Along the foot of a painted cabinet's right side runs a skirting that meets a matching front length at the corner. It carries no weight, because the cabinet stands on glides that hold it 3 mm off the floor. Taking the side's front lower corner, at that 3 mm height, as datum, the side runs back 450 mm and has clearance holes 40 mm up, at 75, 175, 275 and 375 mm. Screws of 3.5 × 30 mm come through them from inside, through 18 mm of plywood. The skirting must stay below the door sill, 121 mm up, and within the crown's overhang of 66 mm. Floors are mopped and rooms vary from 35 to 65 % humidity. The yearly number is 400.

Painted pine, cut from a moulded length that also serves the front, suits a part that only covers and trims. The section is 85 mm high and 18 mm thick, with a flat back. It stays straight for 68 mm, then curves in through R9 and R10 to a 4 mm top edge, so there is no wide ledge for dust.

The front end is mitred at 45° and runs 18 mm past the side's corner on its outer face; the rear end is square.

The screws reach 12 mm into the wood. Their pilots are 2.5 mm wide and 16 mm deep, which leaves 2 mm of unbroken face. All four lie in one line, 40 mm above the foot, and only the mitre is glued, so the pine can swell up and down from that line without pulling on the plywood.

CAD program (CadQuery, mm):

```python
"""Right plinth.

The origin is at the foot of the flat back, midway along the side's 450 mm; x runs to the rear and z up.
The side's front lower corner, the brief's datum, is at x = -225.
"""

import cadquery as cq

DEPTH = 450
BOARD = 18
FRAME_T = 40
PLINTH_H = 85
LONG_SCREW = (3.5, 55)
PILOT = {3: 2, 3.5: 2.5}
RETURN_HOLES = (-150, -50, 50, 150)
PLINTH_HOLE = 40

length = DEPTH
left, right = -length / 2 - BOARD, length / 2

section = (
    cq.Workplane(cq.Plane(origin=(0, 0, 0), xDir=(0, -1, 0), normal=(-1, 0, 0)))
    .lineTo(BOARD, 0)
    .lineTo(BOARD, 68)
    .radiusArc((11, 76), -9)
    .radiusArc((4, PLINTH_H), 10)
    .lineTo(0, PLINTH_H)
    .close()
    .extrude(length, both=True)
)
plan = (
    cq.Workplane("XY")
    .polyline([(left, -BOARD), (right, -BOARD), (length / 2, 0), (-length / 2, 0)])
    .close()
    .extrude(length, both=True)
)

result = (
    section.intersect(plan)
    .copyWorkplane(cq.Workplane("ZX"))
    .pushPoints([(PLINTH_HOLE, x) for x in RETURN_HOLES])
    .hole(PILOT[LONG_SCREW[0]], LONG_SCREW[1] - FRAME_T + 1)
)
```
